Each drive wheel of a small indoor robot hangs on a trailing arm. Design the bearing bracket that holds the arm's front end under the base plate. Measure from the pivot axis, which lies crosswise.

The base plate is 6.35 mm steel, can be tapped, and its underside is 15 mm above the axis. The arm's end is 24.5 mm wide plus a 1 mm bush flange on each side, and is rounded to 11 mm radius. It leaves to the rear and swings 3.7 degrees down and 1 degree up. The pivot is a shoulder screw, 10 mm in diameter and 50 mm long in the shoulder.

There is room for 60 mm of width, 35 mm ahead of the axis, 30 mm behind it and 16 mm below.

Worst case, the robot leans on one wheel and is shoved sideways. The tyre then takes 320 N upward and 160 N sideways. It touches the floor 155 mm behind the axis, 46 mm below it and 44 mm outside the arm's middle. That makes 25 N m about the vertical and up to 21 N m about the fore-and-aft axis. Floors may be damp. We build 400 a year.

The 25 N m twist decides the form. Two separate cheeks would have to be lined up on the plate, so I mill one fork from 6061-T6 flat bar and ream both pivot bores in line.

The block is 50 mm wide, to suit the screw's shoulder, 55 mm long and 25 mm high. The slot is 26.8 mm, which leaves 0.3 mm beside the bush flanges. It ends 15 mm ahead of the axis and clears the arm's nose by 4 mm. Each cheek is 11.6 mm thick. The two twists put 25,000 / 38.4 = 650 N and 21,000 / 38.4 = 550 N on each, square to one another. Together that is about 850 N, or 7 MPa in a 10 mm bore.

Four M5 screws pass up through the block into the tapped base, two through the cheeks and two through the solid front. Two 3 mm dowels set the direction, so the wheel tracks straight whatever the screws' clearance. Black anodising protects it from damp; the bores are masked to keep their size.

The part in FreeCAD (millimetres):

```python
"""Clevis."""

import FreeCAD as App
import Part
from FreeCAD import Vector

SIDES = (1, -1)
CLEARANCE = {3: 3.4, 4: 4.5, 5: 5.5, 6: 6.6, 8: 9, 10: 11}  # ISO 273 medium
BASE_Z = 61
DOWEL = (3, 12)
WHEEL_D = 165
SWING_PIVOT = (155, -36.5)
PIVOT_D = 10
PIVOT_L = 50
CLEVIS_GAP, CLEVIS_ENDS, CLEVIS_THROAT, CLEVIS_UNDER = 26.8, (-22, 33), 15, 10  # from the pivot
CLEVIS_PITCH, CLEVIS_BOLTS_Y, CLEVIS_DOWEL_Y = 38.5, (-16, 25), 6


def bore(d, depth, x, y, z, above=1):
    return Part.makeCylinder(d / 2, depth + above, Vector(x, y, z - depth))


CLEVIS_HOLES, CLEVIS_DOWELS = ([(side * CLEVIS_PITCH / 2, y) for side in SIDES for y in rows] for rows in (CLEVIS_BOLTS_Y, [CLEVIS_DOWEL_Y]))

DOWEL_DEPTH = DOWEL[1] / 2 + 1
AXLE_Z = WHEEL_D / 2
CLEVIS_TOP, CLEVIS_LEAD_IN = BASE_Z - AXLE_Z - SWING_PIVOT[1], PIVOT_D + 0.8


def clevis_fork():
    """A fork that opens to the rear, from above."""
    (rear, front), outer, inner = CLEVIS_ENDS, PIVOT_L / 2, CLEVIS_GAP / 2
    half = [(inner, CLEVIS_THROAT), (inner, rear), (outer, rear), (outer, front)]
    corners = half + [(-x, y) for x, y in half[::-1]]
    points = [Vector(x, y, -CLEVIS_UNDER) for x, y in corners + corners[:1]]
    fork = Part.Face(Part.makePolygon(points)).extrude(Vector(0, 0, CLEVIS_UNDER + CLEVIS_TOP))
    for y, radius in ((rear, 1), (CLEVIS_THROAT, 6), (front, 3)):
        edges = [e for e in fork.Edges if e.BoundBox.ZLength > 1 and abs(e.CenterOfMass.y - y) < 0.01]
        fork = fork.makeFillet(radius, edges)
    return fork


def make_clevis():
    """It hangs under the base plate; its origin is on the pivot, whose shoulder lies in both cheeks, reamed in line."""
    clevis = clevis_fork()
    for x, y in CLEVIS_HOLES:
        clevis = clevis.cut(bore(CLEARANCE[5], CLEVIS_UNDER + CLEVIS_TOP + 1, x, y, CLEVIS_TOP))
    clevis = clevis.cut(Part.makeCylinder(PIVOT_D / 2, PIVOT_L + 2, Vector(-PIVOT_L / 2 - 1, 0, 0), Vector(1, 0, 0)))
    for side in SIDES:
        # at 90 degrees the countersink is as deep as its radius
        clevis = clevis.cut(Part.makeCone(CLEVIS_LEAD_IN / 2, 0, CLEVIS_LEAD_IN / 2, Vector(side * PIVOT_L / 2, 0, 0), Vector(-side, 0, 0)))
    for x, y in CLEVIS_DOWELS:
        clevis = clevis.cut(bore(DOWEL[0], DOWEL_DEPTH, x, y, CLEVIS_TOP))
    return clevis


result = make_clevis()
Part.show(result)
```
